Needed: the outer body of a folding propeller blade, for rotors that turn clockwise seen from above. Four per drone, 80,000 a year.

Measure from the pivot, which stands 45 mm from the rotor shaft. A core of glass-filled nylon comes ready made and stays inside. It runs out to 470 mm, is 38% as thick as the blade, and starts 3.2 mm behind the leading edge. Round the pivot it is a 4.5 mm plate with an 18 mm boss, 13 mm high, bored 12 mm for the bushes.

The hub leaves a 15 mm gap, of which 1 mm on each side is friction washer. Hub lobes of about 7 mm radius stand 27 mm from the pivot, toward the shaft; they must stop the blade 95 degrees to either side.

Keep the tip within 650 mm of the shaft. Each blade lifts 64 N at 1,570 rpm and 125 N at 2,200, where it pulls outward with about 4 kN. We cannot mould walls over 4.5 mm.

The core settles the material: the same glass-filled nylon, moulded over it, so that both shots can fuse and shrink alike. Over the core the skin is 31% of the blade's thickness on each face, 3.6 mm at the 11.5 mm neck, and 4.25 mm round the eye. Past 470 mm the blade is thin enough to be solid.

The tip is 590 mm from the pivot, 635 from the shaft. The chord grows to 93 mm at 175 mm and narrows to 22 at the tip. Pitch falls from 19 to 7 degrees, since the tip meets the air faster. The inner half is kept thick for stiffness; flutter is still to be tested on a rotor stand.

The eye is 13 mm thick, which fills the gap between the washers. It is rounded at 19.5 mm to pass the hub's lobes, and shoulders on both flanks meet them at 95 degrees. The trailing edge is left 0.8 mm thick, so that it fills.

The part in build123d (millimetres):

```python
"""Blade CW."""

from itertools import accumulate
from math import cos, pi, radians, sin, sqrt, tan
from build123d import *

DRAFT = 1  # degrees, on moulded and die-cast walls
BLADE_EYE = 19.5
BLADE_BORE = 12
BLADE_ROOT = 13
BLADE_HEEL = 18.8
BLADE_ROWS = [  # from the pivot, chord, thickness, pitch, leading edge, rise; the thick inner half is meant to keep flutter above 2700 rpm, which is still to be tested
    (14, 30, 11.5, 1, 15, 0), (40, 40, 11.5, 6, 17, 0), (75, 66, 11, 16, 23, 2), (120, 88, 10, 19, 29, 5), (175, 93, 9.2, 17, 32, 9),
    (255, 85, 8, 14, 30, 17), (350, 72, 6.4, 11, 26, 28), (450, 57, 4.7, 9, 20, 41), (535, 42, 3.2, 7.5, 12, 53), (590, 22, 1.8, 7, -2, 62)]
CORE_END, CORE_SHARE, CORE_SKIN, CORE_BOSS = 470, 0.38, 3.2, 18  # the first shot of a blade: its reach, its share of the thickness
ADD = Mode.ADD
CUT = Mode.SUBTRACT


def lean(length, angle=DRAFT):
    return abs(length) * tan(radians(angle))


def polar(r, angle):
    return r * cos(radians(angle)), r * sin(radians(angle))


def outline(points):
    """A polygon; a third number rounds that corner."""
    with BuildSketch(mode=Mode.PRIVATE) as s:
        Polygon(*[p[:2] for p in points], align=None)
        for p in points:
            if len(p) > 2:
                fillet(s.vertices().sort_by_distance((p[0], p[1], 0))[0], p[2])
    return s.sketch


def corners(x0, x1, y0, y1, r=0):
    return [(x, y, r) if r else (x, y) for x, y in ((x0, y0), (x1, y0), (x1, y1), (x0, y1))]


def rect(x0, x1, y0, y1, r=0):
    return outline(corners(x0, x1, y0, y1, r))


def prism(sketch, z0, z1, slope=0, on=Plane.XY, mode=ADD):
    """Extrudes a sketch from z0 to z1, its walls leaning in by slope."""
    solid = Solid.extrude(Pos(Z=z0) * sketch.face(), (0, 0, z1 - z0))
    if slope:
        walls = [f for f in solid.faces() if abs(f.normal_at().Z) < 0.5]
        solid = solid.draft(walls, Plane((0, 0, z0), z_dir=(0, 0, z1 - z0)), slope)
    add(on * solid, mode=mode)


def turned(profile, at=(0, 0), on=Plane.XY, mode=ADD):
    """Revolves a profile of (radius, z) about the upright through at."""
    add(on * (Pos(*at) * Solid.revolve(Plane.XZ * outline(profile).face(), 360, Axis.Z)), mode=mode)


def post(d, z0, z1, at=(0, 0), slope=0, on=Plane.XY, mode=ADD):
    turned([(0, z0), (d / 2, z0), (d / 2 - lean(z1 - z0, slope), z1), (0, z1)], at, on, mode)


def blade_point(row, hand, u, face):
    """A point of a cambered section, u of the chord from the leading edge; face is 1 above, -1 below, 0 on the camber line."""
    x, chord, thick, pitch, lead, rise = row
    half = 5 * thick * (0.2969 * sqrt(u) - 0.126 * u - 0.3516 * u ** 2 + 0.2843 * u ** 3 - 0.1036 * u ** 4) + 0.4 * u  # NACA four-digit, blunt tail
    y, z = lead - u * chord, 0.14 * chord * u * (1 - u) * min(pitch / 7, 1) + face * half
    c, s = polar(1, pitch)
    return Vector(x, hand * (y * c - z * s), rise + y * s + z * c)


def blade_rows(step=24):
    """Sections at even steps on a smooth curve through the rows."""
    rows, last = BLADE_ROWS, len(BLADE_ROWS) - 1
    near = [(rows[max(k - 1, 0)], rows[min(k + 1, last)]) for k in range(last + 1)]
    slopes = [[(v - u) / (b[0] - a[0]) for u, v in zip(a, b)] for a, b in near]
    for x in range(rows[0][0], rows[last][0] + 1, step):
        k = max(i for i in range(last) if rows[i][0] <= x)
        h = rows[k + 1][0] - rows[k][0]
        t = (x - rows[k][0]) / h
        yield [(1 - t) ** 2 * ((1 + 2 * t) * a + t * h * p) + t * t * ((3 - 2 * t) * b + (t - 1) * h * q) for a, b, p, q in zip(rows[k], rows[k + 1], slopes[k], slopes[k + 1])]


def blade_eye():
    with BuildSketch(mode=Mode.PRIVATE) as eye:
        Circle(BLADE_EYE)
        flank = [(0, BLADE_EYE), (5.05, BLADE_EYE), (9.55, 24, 1.5), (20, 18, 5)]  # its shoulder meets the hub when the blade is folded
        add(outline([(x, -y, *r) for x, y, *r in flank] + flank[::-1]))
        add(rect(-30, -BLADE_HEEL, -10, 10), mode=CUT)
    return eye.sketch


BLADE_PIN = [(0, -7), (BLADE_BORE / 2 + 0.1, -7), (BLADE_BORE / 2, 0), (BLADE_BORE / 2 + 0.1, 7), (0, 7)]


def blade_form(hand):
    """The outside of a blade."""
    steps = [(1 - cos(pi * k / 9)) / 2 for k in range(10)]
    round_nose = [(u, 1) for u in reversed(steps)] + [(u, -1) for u in steps[1:]]
    guide = [blade_point(BLADE_ROWS[2], hand, *p) for p in round_nose]
    sections, run = [], [0, *accumulate(sqrt((b - a).length) for a, b in zip(guide, guide[1:]))]
    for row in blade_rows():
        points = [blade_point(row, hand, u, face) for u, face in round_nose]
        sections.append(Face(Wire([Edge.make_spline(points, parameters=run), Edge.make_line(points[-1], points[0])])))
    with BuildPart(mode=Mode.PRIVATE) as p:
        prism(blade_eye(), 0, BLADE_ROOT / 2, DRAFT)
        mirror(about=Plane.XY)
        loft(sections)
        turned(BLADE_PIN, mode=CUT)
    return p.part


def core_rows():
    """The sections of a blade's core, each with its places along the chord; it ends where the blade is thin enough for one shot."""
    for row in blade_rows():
        x, chord = row[:2]
        nose, tail, edge = CORE_SKIN / chord, 0.88 - 0.35 * (x / CORE_END) ** 3, 1.5 / chord
        if x < CORE_END + 1:
            yield row, [nose, nose + edge, *(nose + (tail - nose) * t for t in (0.2, 0.45, 0.7)), tail - edge, tail]


def blade_core(hand):
    sections = [Wire.make_polygon([blade_point(row, hand, u, face * CORE_SHARE) for k in (1, -1) for u, face in zip(places[::k], (0, k, k, k, k, k))]) for row, places in core_rows()]
    with BuildSketch(mode=Mode.PRIVATE) as eye:
        add(blade_eye())
        offset(amount=-CORE_SKIN)
    with BuildPart(mode=Mode.PRIVATE) as p:
        prism(eye.sketch, 0, 2.25, 0.5)
        post(CORE_BOSS, 0, BLADE_ROOT / 2, slope=DRAFT)
        mirror(about=Plane.XY)
        add(Solid.make_loft(sections, ruled=True))
        turned(BLADE_PIN, mode=CUT)
    return p.part


hand = -1

with BuildPart() as p:
    add(blade_form(hand))
    add(blade_core(hand), mode=CUT)

result = p.part
```
